- Short upright in front of a sprayer tank on a boat. It stops the tank sliding forward and holds the knob that locks it in.
- Stands on the middle of a 25.4 mm square aluminium cross tube, whose top is level with the tank's floor. Datum: that top.
- The tank's front has an M8 threaded insert, 14 mm deep, at a height of 123 mm. Its boss bears on the post.
- The knob has an M8 × 35 stud and is turned by hand from the front.
- Worst load: the boat runs aground and the full tank pushes forward with 467 N at the insert's height.
- Rain gets in anywhere open. 40 a year.

The grounding load bends the foot with 467 N × 123 mm = 57 N m. A 25.4 mm square 6061-T6 tube, 3.2 mm thick, takes that at 31 MPa; metal softened by the weld still yields at roughly 105. It is as wide as the tube below, so it can be welded all round.

I saw it to 143 mm, which leaves 20 mm above the knob's centre. An 11 mm hole goes through front and back at 123 mm. It gives the M8 stud 1.5 mm of play all round, because a blow-moulded tank won't put its insert exactly in place. The tube's depth also suits the stud: 35 - 25.4 leaves 9.6 mm of thread in the insert.

The top is open and the foot is closed by the weld, so a 4 mm hole in front, 10 mm up, lets most of the rain out.

The model, in FreeCAD:

```python
"""Tank post, drawn lying down: x is its height, with the cross tube's top at x = 187, and its front faces -z.

The table TUBES and the sizes above it, with their comments, also serve the boat's other tubes; only "tank_post" is made here.
"""

import math
import FreeCAD as App
import Part
from FreeCAD import Vector

SIDES = (-1, 1)
DECK_Z = 245
FLOAT_Y = 349
FLOAT_SCREW_Y = 104
TUBE = 25.4
HALF = TUBE / 2
FRAME_WALL = 3.2
FRAME_TOP = DECK_Z + TUBE
M6_CLEAR = 6.6
M5_CLEAR = 5.5
VENT_D = 4
NUT_HOLE, NUT_SINK = 9, 11  # open countersunk M6 rivet nuts
FLOAT_BOLT_CLEAR, DRIVER_HOLE = 9, 9  # the floats grow and shrink under the frame
RAIL_Y, RAIL_FROM, RAIL_TO = 196, -500, 758
OUTER_RAIL_Y = 482
BEARER_XS = (-420, 144)
DECK_TUBE_XS = (-485, -76)
CROSS_TUBE_HOLES, RAIL_HOLES, OUTER_RAIL_HOLES = (-131, -31, 31, 131), (-265, -215, -190, 460, 485), (55, 95)  # spare fixing holes
STERN_TIE_X, STERN_TIE_HOLE = 588, 102
INNER_SPAN, OUTER_SPAN = 2 * RAIL_Y - TUBE, 2 * RAIL_Y + TUBE
BEARER_L, BEARER_Y = OUTER_RAIL_Y - RAIL_Y - TUBE, (OUTER_RAIL_Y + RAIL_Y) / 2
MAST_TOP = 713
TANK_X, TANK_Z = -533, 187
TANK_L = 530
INSERT_Z = 123
INSERT_BOSS_H = 2
CRADLE_TOP, CRADLE_Y = TANK_Z, RAIL_Y - TUBE
TANK_POST_X, TANK_POST_TOP = TANK_X - TANK_L / 2 - INSERT_BOSS_H - HALF, TANK_Z + INSERT_Z + 20
HANGER_XS = (-300, -487)
MOTOR_PLATE_BOLT_X = 22
BEARING_PLATE_BOLT_X = 25
BEARING_BOLT_CLEAR = 10  # the bearing plate can shift 2 each way, and is tightened where the shaft puts it
POST_FROM, FOOT_BOLT_XS, POST_HOLE_Z, POST_BOLT_Z, CORNER_BOLT_X = 683, (725, 748), 332, 415, 703
POST_X = POST_FROM + HALF
FOOT_Z = FRAME_TOP + TUBE + HALF
ARM_TOP, ARM_TO, ARM_MITRE = 478, 960, 35
ARM_FROM = POST_FROM + HALF * math.tan(math.radians(ARM_MITRE))
BOOM_X, BAR_L = 937, 960
HINGE_Y = 440
WING_L = 620
HEEL_R = 13.5
CHEEK_BOLT_Y = 12
SLEEVE_HOLE = 12.8
INNER_NOZZLE_Y = 358
WING_NOZZLE = 600
BAR_HOLE, WING_HOLES = 390, (90, 130, 295, 460)  # spare holes, for other nozzle spacings
PUMP_PLATE_BOLT_XS = (216, 326)
BATTERY_SCREW_Y = 114  # the screws bear on the box's floor through large washers
BOX_Z = 563
BOX_H = 245
BOX_BOLT_V = BOX_H / 2 + 12
MOTOR_PLUG_X = 114
PLUG_PILOT = 2.8
TUBES = {
    "rail": (RAIL_FROM, RAIL_TO, [(x, NUT_HOLE, "nut") for x in (*PUMP_PLATE_BOLT_XS, STERN_TIE_X)] + [(x * MOTOR_PLATE_BOLT_X, DRIVER_HOLE, "Y") for x in SIDES]
             + [(x, M6_CLEAR, "top") for x in RAIL_HOLES]),
    "outer_rail": (DECK_TUBE_XS[0] - HALF, BEARER_XS[1] + HALF, [(x * BEARING_PLATE_BOLT_X, BEARING_BOLT_CLEAR, "Y") for x in SIDES] + [(x, M6_CLEAR, "top") for x in OUTER_RAIL_HOLES]),
    "motor_rail": (DECK_TUBE_XS[1] + HALF, BEARER_XS[1] - HALF, [(x * MOTOR_PLATE_BOLT_X, M6_CLEAR, "Y") for x in SIDES] + [(MOTOR_PLUG_X, PLUG_PILOT, "top")]),
    "float_bearer": (-BEARER_L / 2, BEARER_L / 2, [(FLOAT_Y - BEARER_Y + y * FLOAT_SCREW_Y, FLOAT_BOLT_CLEAR, "Z") for y in SIDES]),
    "deck_tube": (-BEARER_L / 2, BEARER_L / 2, [(0, VENT_D, "vent")]),
    "cross_tube": (-INNER_SPAN / 2, INNER_SPAN / 2, [(y, M6_CLEAR, "Z") for y in CROSS_TUBE_HOLES]),
    "battery_tube": (-INNER_SPAN / 2, INNER_SPAN / 2, [(0, VENT_D, "vent")] + [(y * BATTERY_SCREW_Y, NUT_HOLE, "nut") for y in SIDES]),
    "cradle_rail": (TANK_POST_X - HALF, HANGER_XS[0] + HALF, []),
    "cradle_tube": (HALF - CRADLE_Y, CRADLE_Y - HALF, [(0, VENT_D, "vent")]),
    "tank_post": (CRADLE_TOP, TANK_POST_TOP, [(CRADLE_TOP + 10, VENT_D, "vent"), (TANK_Z + INSERT_Z, 11, "Z")]),
    "hanger": (CRADLE_TOP, FRAME_TOP, [(CRADLE_TOP + 10, VENT_D, "vent")]),
    "mast": (FRAME_TOP, MAST_TOP, [(FRAME_TOP + 10, VENT_D, "vent")] + [(BOX_Z + v * BOX_BOLT_V, M6_CLEAR, "Z") for v in SIDES]),
    "stern_tie": (-OUTER_SPAN / 2, OUTER_SPAN / 2, [(y * at, M6_CLEAR, "Z") for y in SIDES for at in (STERN_TIE_HOLE, RAIL_Y)]),
    "riser": (POST_FROM, RAIL_TO, [(x, NUT_HOLE, "nut") for x in FOOT_BOLT_XS]),
    "boom_foot": (POST_FROM, RAIL_TO, [(POST_X, VENT_D, "top")] + [(x, M6_CLEAR, "Z") for x in FOOT_BOLT_XS]),
    "boom_post": (FOOT_Z + HALF, ARM_TOP - TUBE, [(z, M6_CLEAR, "Y") for z in (POST_HOLE_Z, POST_BOLT_Z)]),
    "boom_arm": (ARM_FROM, ARM_TO, [(BOOM_X, M6_CLEAR, "Z"), (CORNER_BOLT_X, M6_CLEAR, "Y")]),
    "centre_bar": (-BAR_L / 2, BAR_L / 2, [(y * at, d, way) for y in SIDES for at, d, way in (
        (RAIL_Y, M6_CLEAR, "Z"), (INNER_NOZZLE_Y, M5_CLEAR, "Z"), (BAR_HOLE, M5_CLEAR, "top"), (HINGE_Y - CHEEK_BOLT_Y, SLEEVE_HOLE, "Y"), (HINGE_Y + CHEEK_BOLT_Y, SLEEVE_HOLE, "Y"))]),
    "boom_wing": (-HEEL_R - 1, WING_L, [(0, SLEEVE_HOLE, "Y")] + [(x, M5_CLEAR, "Z") for x in (*WING_HOLES, WING_NOZZLE)]),
}


def barrel(d, start, end):
    """A cylinder between two points."""
    start, end = Vector(*start), Vector(*end)
    return Part.makeCylinder(d / 2, (end - start).Length, start, end - start)


name = "tank_post"
mitre = 0

start, end, holes = TUBES[name]
lean = HALF * math.tan(math.radians(mitre))
profile = Part.makePolygon([
    Vector(start - lean, -HALF, -HALF),
    Vector(end, -HALF, -HALF),
    Vector(end, -HALF, HALF),
    Vector(start + lean, -HALF, HALF),
    Vector(start - lean, -HALF, -HALF),
])
piece = Part.Face(profile).extrude(Vector(0, TUBE, 0))
bore = TUBE - 2 * FRAME_WALL
piece = piece.cut(Part.makeBox(end - start + TUBE, bore, bore, Vector(start - TUBE, -bore / 2, -bore / 2)))
for x, d, way in holes:
    if way == "nut":
        sink_h = (NUT_SINK - d) / 2
        piece = piece.cut(barrel(d, (x, 0, 0), (x, 0, HALF)))
        piece = piece.cut(Part.makeCone(d / 2, NUT_SINK / 2, sink_h, Vector(x, 0, HALF - sink_h)))
    else:
        mouths = {"Y": ((x, -TUBE, 0), (x, TUBE, 0)), "Z": ((x, 0, -TUBE), (x, 0, TUBE)), "vent": ((x, 0, -TUBE), (x, 0, 0)), "top": ((x, 0, TUBE), (x, 0, 0))}
        piece = piece.cut(barrel(d, *mouths[way]))

result = piece
Part.show(result)
```
